This piece softens the left half of a footboard under a stretched 1 mm cover; a separate piece does the right half.

Datum: the footboard's centre, with z = 0 at the back of its frame.
- The face board's front is at z = 53. Its left half runs from x = -713 to 0 and from y = -203 to 203, with front edges rounded to 6 mm.
- Down to y = -165, the frame behind is flush with the board at the top and the outer end.
- At the bottom, a timber from z = 0 to 44 reaches down to y = -209. It ends at x = -707, 6 mm short of the board's end. Feet are bolted up against it through the cover, so that face must stay hard.
- The cover is turned in and stapled at the back, with its edge rounded to 4 mm there.
- A seam of the cover runs down x = 0.

Away from the cover's seams, the finished panel may stand at most 8 mm proud of the board. We make 3,000 beds a year, one piece each.

I choose 6 mm polyurethane sheet foam. With the cover it adds 7 mm, inside the 8 mm allowed. It is die-cut flat and glued on, with flaps folded round the board's 6 mm edges, so no moulding tool is needed. The butt joint with the other half falls under the cover's middle seam.

The top and outer flaps run back to 3 mm from the frame's rear, which keeps foam out of the turned and stapled edge. The bottom flap is different: it covers only the edge of the face board, in front of z = 44. There its underside comes level with the timber at y = -209, so the cover runs flat across both, and the feet still clamp against wood. The corners are notched so that neighbouring flaps don't overlap into a lump.

The part in CadQuery (millimetres):

```python
"""Footboard left pad."""

import cadquery as cq

WIDTH = 1440
FOOTBOARD_H = 420
SKIN = 1
FOAM = 6
EASE, ARRIS = 6, 3  # radii on boards and on framing timber
PADDING = SKIN + FOAM
EDGE_R = EASE + PADDING
FRAME_D = 44
FOOT_FACE_T = 9
FOOTBOARD_T = FRAME_D + FOOT_FACE_T
ON_Z = (True, True, False)


def rounded_bar(plane, across, wood, run, inset):
    """Bar with eased edges, inset from the outside of the padding."""
    section = (
        cq.Sketch()
        .rect(across - 2 * inset, 2 * (wood + PADDING - inset))
        .vertices()
        .fillet(EDGE_R - inset)
    )
    return cq.Workplane(plane).placeSketch(section).extrude(run / 2, both=True)


def wrapped_foam(length, height, wood):
    """Sheet foam on the left half of a board's face, with flaps folded over its eased edges."""
    flat_l, flat_h = length - 2 * EDGE_R, height - 2 * EDGE_R
    along, over = [
        rounded_bar(plane, across, wood, run, SKIN).cut(
            rounded_bar(plane, across, wood, run, PADDING)
        )
        for plane, across, run in [("YZ", height, flat_l), ("XZ", length, flat_h)]
    ]
    # the halves fit a cutting die
    half = cq.Workplane("XY", origin=(-length / 2, 0, ARRIS)).box(
        length / 2, height, wood + PADDING, centered=(False, True, False)
    )
    return along.union(over).intersect(half)


def make_footboard_pad():
    # the sill reaches down to the feet
    sill = cq.Workplane("XY", origin=(0, -FOOTBOARD_H / 2, 0)).box(
        WIDTH, 2 * EDGE_R, FRAME_D, centered=ON_Z
    )
    return wrapped_foam(WIDTH, FOOTBOARD_H, FOOTBOARD_T).cut(sill)


result = make_footboard_pad()
```
